Turning a hand lever through 180° opens and shuts a pump head. This shaft joins the lever to the cam that does the lifting.

Distances run forward from the cam's rear face, along the shaft's axis.
- Cam: plastic, 8 mm thick, from 0 to 8. It must turn with the shaft and go on in one position only.
- Rear bearing: a plain moulded bore in the sliding block, from 8.5 to 22.8, 10.2 mm across at the rear and 10.5 at the front.
- Lever: a 5 mm stainless pin, pressed in crosswise with its axis at 26.3.
- Front bearing: a plain 6.2 mm bore, from 29.8 to a floor at 33.8. The wall it is in also stops the shaft moving forward.
- The cam pushes with 150 N. A hand may put 50 N on the lever, 57 mm out.
- Splashed with media and wiped with ethanol.
- 3,000 needed yearly.

Both bearings are plain bores on one axis, so I turn both journals in one chucking. 303 stainless machines well and stands the splashes.

The main diameter is 10 mm, for 0.2 mm of running play at the bore's tight end. It has to carry a 5 mm cross hole, and at 10 mm that leaves 2.5 mm of steel on either side. The hole is reamed to 4.98 mm to grip the pin.

At 29.7 mm the shaft steps down to a 6 mm pivot, and the shoulder has 0.1 mm of end play against the front wall. The pivot ends at 33.3 mm, 0.5 mm short of the bore's floor.

Two flats drive the cam, one 8 mm long and the other 6 mm. They lie 3 and 2.5 mm from the axis, and that difference stops the cam going on upside down. The lever's 50 × 57 = 2,850 N mm loads the plastic at the shorter flat to about 20 MPa on average, about a third of the stress at which acetal yields. Small chamfers lead both ends in.

Two flats of 8 mm wouldn't stop the cam going on back to front. Its throw, set 5° past centre to hold the lever shut, would then lie 5° short of centre, and the load would push the lever open. So the flat at 2.5 mm ends at 6 mm, and I've asked the cam's designer to open its bore out to 10.1 mm round on that side, over its front 2.2 mm. On the other side, that would leave less than 1 mm of plastic between the bore and the cam's rim. A cam put on back to front stops 2 mm short of its place. Until its bore is opened out, the cam stops there the right way round too, so the shaft mustn't be made before that change is settled.

The part in build123d (millimetres):

```python
"""Camshaft. Its axis is z, which runs forward; the cam's rear face is at z = 9.7."""

from build123d import *

CUT = Mode.SUBTRACT
ADD = Mode.ADD
UP = (Align.CENTER, Align.CENTER, Align.MIN)
DRAFT = 0.6
BOTH = (1, -1)
LEVER_Z = 36
LEVER_D = 5
CAM_T = 8
CAM_Z = 9.7
CAMSHAFT_D = 10
PIVOT_D = 6
PIVOT_Z = 39.5
PIVOT_END = 43
CAM_FLATS = (-3, 2.5)  # unequal, so that the cam can't go on half a turn round
CAM_FLATS_L = (CAM_T, CAM_T - 2)  # the second ends sooner, so that the cam can't go on back to front
PRESS = 0.02


def prism(outline, z0, z1, mode=ADD, taper=DRAFT, on=Plane.XY):
    """An outline at z0, drawn out to z1; it narrows on the way by its draft."""
    way, solids = Vector(0, 0, z1 - z0), []
    for face in outline.faces():
        solid = Solid.extrude(face, way)
        if taper:
            solid = solid.draft(solid.faces().filter_by(lambda f: abs(f.normal_at().Z) < 0.5), Plane((0, 0, 0), z_dir=way), taper)
        solids.append(on.offset(z0) * solid)
    add(solids, mode=mode)


def pins(places, d, z0, z1, mode=ADD, taper=DRAFT, on=Plane.XY):
    """Round bosses or holes, d across at z0."""
    with BuildSketch() as circles:
        with Locations(*places):
            Circle(d / 2)
    prism(circles.sketch, z0, z1, mode, taper, on)


def turned(*profile):
    """A round piece from its corners (diameter, z)."""
    with BuildPart() as piece:
        with BuildSketch(Plane.XZ):
            Polygon(*[(d / 2, z) for d, z in profile], align=None)
        revolve(axis=Axis.Z)
    return piece.part


def camshaft_profile():
    hub = PIVOT_Z - 0.1
    return [(CAMSHAFT_D - 1, CAM_Z), (CAMSHAFT_D, CAM_Z + 0.5), (CAMSHAFT_D, hub), (PIVOT_D, hub), (PIVOT_D, PIVOT_END - 0.5), (PIVOT_D - 1, PIVOT_END)]


with BuildPart() as shaft:
    add(turned((0, CAM_Z), *camshaft_profile(), (0, PIVOT_END)))
    for flat, length, a in zip(CAM_FLATS, CAM_FLATS_L, BOTH):
        with Locations((0, flat - a * CAMSHAFT_D / 2, CAM_Z)):
            Box(CAMSHAFT_D, CAMSHAFT_D, length, align=UP, mode=CUT)
    pins([(0, LEVER_Z)], LEVER_D - PRESS, -CAMSHAFT_D, CAMSHAFT_D, CUT, 0, Plane.YZ)

result = shaft.part
```
